Two lithium cells of size 18650 lie parallel in a lamp, 18.6 mm between centres. This part joins their like poles at one end and passes the current to a soldered wire.

- Measured from the lower cell's centre, the upper one is 18.6 mm up, and an insulating tray lies at 27.9 mm.
- The plus poles are 6.6 mm across, level with paper rings that cover the cans' rims. The minus ends are flat.
- Ribs beside the poles leave a lane 11 mm wide.
- The part is spot-welded to the poles and must take a wire by hand soldering.
- Current: 0.75 A at most, when charging.
- Two per lamp: 200,000 a year.

Spot welding wants a metal that heats where the current passes, and the wire wants one that solders. Nickel silver does both. Copper would carry the current more easily, but it draws the weld's heat away.

A strip 6 mm wide and 0.2 mm thick is ample. Over 18.6 mm it has about 5 milliohms, so 0.75 A loses less than 4 mV. It covers most of a 6.6 mm pole and leaves 2.5 mm to the ribs on each side.

The strip is 28 mm long. It starts 3 mm below the lower cell's centre and ends 25 mm above it, 2.9 mm short of the tray. The end beyond the upper weld is the wire's tab, with a 1.4 mm hole at 23.2 mm. The corners are rounded by 1 mm so that they do not cut paper or wire.

The tab lies flat on the upper cell, with its hole only 4.6 mm from that cell's centre. Soldering it there would drive the iron's heat into the cell, and at the minus end solder would run through the hole onto the can. So the wire is soldered before the strip is welded to the cells, with the strip on a flat plate, so that neither wire nor solder stands out at the back.

One compound die pierces and blanks it flat.

The part in FreeCAD (millimetres):

```python
"""Cell strip. Joins like poles of both cells; the wire is soldered in the hole of its tab.

Solder the wire before the strip is welded to the cells, never after, and with the strip on a flat plate:
neither wire nor solder may stand out at the back.

Drawn lying flat: the origin is at the lower cell's centre, and X points up in the lamp.
"""

import FreeCAD as App
import Part
from FreeCAD import Vector

STRIP_L, STRIP_W, STRIP_T, STRIP_ROUND, STRIP_HOLE, STRIP_HOLE_AT = 28, 6, 0.2, 1, 1.4, 23.2  # the tab ends 2.9 below the tray

strip = Part.makeBox(STRIP_L, STRIP_W, STRIP_T, Vector(-STRIP_W / 2, -STRIP_W / 2, 0))
upright = [e for e in strip.Edges if abs(e.tangentAt(e.FirstParameter).z) > 0.99]
strip = strip.makeFillet(STRIP_ROUND, upright)
strip = strip.cut(Part.makeCylinder(STRIP_HOLE / 2, STRIP_T, Vector(STRIP_HOLE_AT, 0, 0)))

result = strip
Part.show(result)
```
